This gear turns one wheel axle of a wall-climbing crawler; 48 are needed a year, and each passes 8 N m, with reversing peaks of 12 N m, at 20 rpm inside a closed, dry box. Measured along the axle from the retaining ring that holds the gear's inner face, a 34-tooth steel pinion of module 1 and 20° runs from 0 to 11 mm at 45 mm centres and must be geared down by 56:34, the end of a 36 mm bearing housing stands at 11 mm, and the inner ring of a 12 x 28 mm ball bearing, which the gear must press on without touching its seal, lies at 14.5 mm. The axle is 12 mm with a 4 x 4 x 12 mm key centred at 7.5 mm, and a ring in the housing leaves an opening of only 19.9 mm in front of the bearing.

The ratio and centres fix 56 teeth of module 1. At peak the tooth force is 12 N m / 28 mm = 429 N. On a 10 mm face, with a form factor of 0.42, that bends the teeth at about 102 MPa, which 7075-T6 bears at a third of steel's weight. The blank is turned, the keyway broached and the teeth hobbed 0.08 mm thin for backlash. Hard anodising, 25 µm thick, guards the flanks against the steel pinion.

The toothed disc ends 1 mm short of the bearing housing. From there a 19 mm hub passes through the retaining ring's opening, and its last 0.5 mm is cut down to 17 mm, so that it touches the bearing's inner ring only. The hub also gives the key its full length: 12 N m / 6 mm = 2,000 N on 8 x 1.5 mm is 167 MPa. Lead-ins of 0.4 mm at both ends of the bore help it onto the axle.

CAD program (build123d, mm):

```python
"""Axle gear. Z runs along the axle toward the bearing; the gear's inner face, at the retaining ring from which the brief measures, lies at Z = -39."""

import math
from functools import cache
from build123d import *

OUT = (0, 0, 1)
SIDES = (1, -1)
ON = (Align.CENTER, Align.CENTER, Align.MIN)
AXLE_D = 12
BEARINGS = (-8.5, -24.5)  # their inner faces
KEY_W = 4
KEY_TOP = 7.8
MODULE, BACKLASH = 1, 0.08
GEAR_TEETH, GEAR_W, GEAR_Z, GEAR_HUB_D, GEAR_LAND_D = 56, 10, -39, 19, 17


def turned(*points):
    """Revolves a profile of (radius, z) points about Z."""
    with BuildPart() as solid:
        with BuildSketch(Plane.XZ):
            Polygon(*points, align=None)
        revolve(axis=Axis.Z)
    return solid.part


def block(x, y, z):
    """A box between two X, two Y and two Z."""
    return Solid.make_box(*(max(span) - min(span) for span in (x, y, z)), Plane((min(x), min(y), min(z))))


def gear_outline(teeth):
    """Involute teeth of 20 degrees; the first one points along X."""
    pitch, pressure = MODULE * teeth / 2, math.radians(20)
    base, root, tip = pitch * math.cos(pressure), pitch - 1.25 * MODULE, pitch + MODULE

    def flank(r, side, k):
        roll = math.acos(min(base / r, 1))
        half = (math.pi * MODULE / 2 - BACKLASH) / (2 * pitch) + math.tan(pressure) - pressure - math.tan(roll) + roll
        angle = 2 * math.pi * k / teeth + side * half
        return r * math.cos(angle), r * math.sin(angle)

    start = max(base, root)
    with BuildSketch() as outline:
        with BuildLine():
            for k in range(teeth):
                for side in SIDES:
                    ThreePointArc(flank(start, side, k), flank(pitch, side, k), flank(tip, side, k))
                    if start > root:
                        Line(flank(root, side, k), flank(start, side, k))
                Line(flank(tip, -1, k), flank(tip, 1, k))
                Line(flank(root, 1, k), flank(root, -1, k + 1))
        make_face()
    return outline.sketch


def keyed_bore(d, width, top, z0, z1):
    """Cuts a bore with lead-ins and a keyway toward X."""
    r = d / 2
    add(turned((0, z0), (r + 0.4, z0), (r, z0 + 0.4), (r, z1 - 0.4), (r + 0.4, z1), (0, z1)), mode=Mode.SUBTRACT)
    add(block((0, top), (-width / 2, width / 2), (z0, z1)), mode=Mode.SUBTRACT)


@cache
def make_axle_gear():
    with BuildPart() as gear:
        extrude(Pos(0, 0, GEAR_Z) * gear_outline(GEAR_TEETH), amount=GEAR_W, dir=OUT)
        with Locations((0, 0, GEAR_Z)):
            Cylinder(GEAR_HUB_D / 2, BEARINGS[1] - GEAR_Z - 0.5, align=ON)
            Cylinder(GEAR_LAND_D / 2, BEARINGS[1] - GEAR_Z, align=ON)  # it bears on the inner ring only
        keyed_bore(AXLE_D, KEY_W, KEY_TOP, GEAR_Z, BEARINGS[1])
    return gear.part


result = make_axle_gear()
```
